When a small vehicle jerks, its 14.5 kg battery must not slide back against the screws in the wall behind it. Datum: floor at the vehicle's centre, x across, z up, in mm.

- Between wall and battery there are 6 mm. The battery's face spans x −96 to 292 and z 22 to 128.
- Hinge nuts and screw tips stand up to 2.5 out of the wall in a row at z 108, and reach down to z 104.
- A cable grommet covers the wall up to x −102.
- A reinforcing plate, 3 thick, begins at x 190.
- Shock of 2 g, rearward.
- It must stay in place while the battery is lifted in and out from above.
- Dry to damp, some oil. One per vehicle, 200 a year.

Filling the gap is the surest way to keep the battery off the screws, so this is a block of chloroprene rubber exactly 6 mm thick. The battery touches it before it can move, and the screw tips keep 3.5 mm of air.

The free patch of wall sets the outline. At 270 x 60, centred at x 45 and z 65, it spans x −90 to 180 and z 35 to 95. That leaves 12 to the grommet, 10 to the reinforcing plate and 9 to the hinge nuts, so a slightly crooked fit does no harm.

At 2 g the battery pushes with 285 N. Over 16,200 mm² that is less than 0.02 MPa, and the rubber hardly gives. Corners of 5 mm radius are less likely to peel when the battery slides past. It is die-cut from sheet and glued to the wall over its whole back, so that it stays there when the battery is lifted in and out.

CAD program (CadQuery, mm):

```python
"""Battery buffer."""

import cadquery as cq

BUFFER_SIZE = (270, 60)
BUFFER_T = 6
RUBBER_CORNER = 5


def make_battery_buffer():
    """Keeps the pack off the hinge's screws. Drawn flat about its own centre: x across, y up the wall, z from the wall to the battery."""
    return (
        cq.Workplane("XY")
        .rect(*BUFFER_SIZE)
        .extrude(BUFFER_T)
        .edges("|Z")
        .fillet(RUBBER_CORNER)
    )


result = make_battery_buffer()
```
